A crane robot's boom has two side frames, and only one is driven. Your part joins their tips and carries the drive across. Measure from the boom's centre plane, along the bar's axis:

- Struts: 4 mm thick, inner faces at 180 mm each side, each with an 8.00 mm square hole. They must turn with the bar, without play.
- Top-link plates: from 176 to 178.5 mm each side, 11.00 mm bore. They swing about 70° on the bar.
- A pivot pin with an M5 thread screws into each end, through a washer that lies on the strut. About 8.6 mm of thread reaches into the bar.

Torque is 3.2 N m in normal work and 6.6 N m at the drive's limit, with the boom upright. At 3.2 N m one end may lag the other by 1° at most. A platform lies 12.5 mm above the axis. Ten a year.

Twist sets the diameter. Over 352 mm at 3.2 N m, a 12 mm aluminium bar winds up 1.2°, which is too much; a 15 mm bar winds up 0.5° and still clears the platform by 5 mm. I use 6061-T6, turned from bar, with the squares milled afterwards.

From the 15 mm body each end steps down at 175.8 mm to a 10.96 mm journal, on which the top-link plate turns with 0.04 mm play. At 180 mm the square begins. It is 8.04 mm across, so it presses into the strut's 8.00 mm hole. At 6.6 N m the plain square would see 61 MPa, and perhaps a tenth more with the thread inside it, which 6061 carries easily.

The square is 3.8 mm long in a 4 mm strut. The pin's washer therefore bears on the strut and clamps it against the journal's shoulder. Both ends are tapped M5, 11 mm deep.

CAD program (OpenSCAD, mm):

```openscad
// Long tie bar.

$fn = 96;

PLAY = 0.04;  // the journal is this much under the top-link plate's bore
LEG_Y = 140;
LINK_T = 4;
TOP_T = 2.5;
TOP_GAP = 7;
TOP_W = TOP_GAP + 2 * TOP_T;
BOSS_OUT = 38.5;
TIE_D = 15;  // this bar is the right boom's, and lies under the robot's platform
TIE_JOURNAL = 11;
TIE_SQUARE = 8;
TIE_PRESS = 0.04;
TIE_THREAD = 11;
SQUARE_L = LINK_T - 0.2;
JOURNAL_L = (TOP_W - LINK_T) / 2 + 0.2;
LINK_Y = LEG_Y + BOSS_OUT + TOP_GAP / 2;
eps = 0.01;

seat = LINK_Y - LINK_T / 2;
d = TIE_JOURNAL - PLAY;

// From the tie bar's end to its body, as (diameter, z).
half = [
    [0, seat + SQUARE_L],
    [d - 2, seat + SQUARE_L],
    [d, seat + SQUARE_L - 0.5],
    [d, seat - JOURNAL_L],
    [TIE_D, seat - JOURNAL_L]
];

// Revolves an outline of (diameter, z) about Z.
module turned(points) {
    rotate_extrude()
        polygon([for (p = points) [p[0] / 2, p[1]]]);
}

// Leaves the square on the bar's upper end.
module square_cut() {
    translate([0, 0, seat])
        linear_extrude(SQUARE_L + eps)
            difference() {
                circle(TIE_JOURNAL);
                square(TIE_SQUARE + TIE_PRESS, center = true);
            }
}

module thread_hole() {
    translate([0, 0, seat + SQUARE_L - TIE_THREAD])
        cylinder(d = 5, h = TIE_THREAD + eps);
}

difference() {
    turned(concat(half, [for (i = [len(half) - 1 : -1 : 0]) [half[i][0], -half[i][1]]]));
    for (end = [0, 1])
        mirror([0, 0, end]) {
            square_cut();
            thread_hole();
        }
}
```
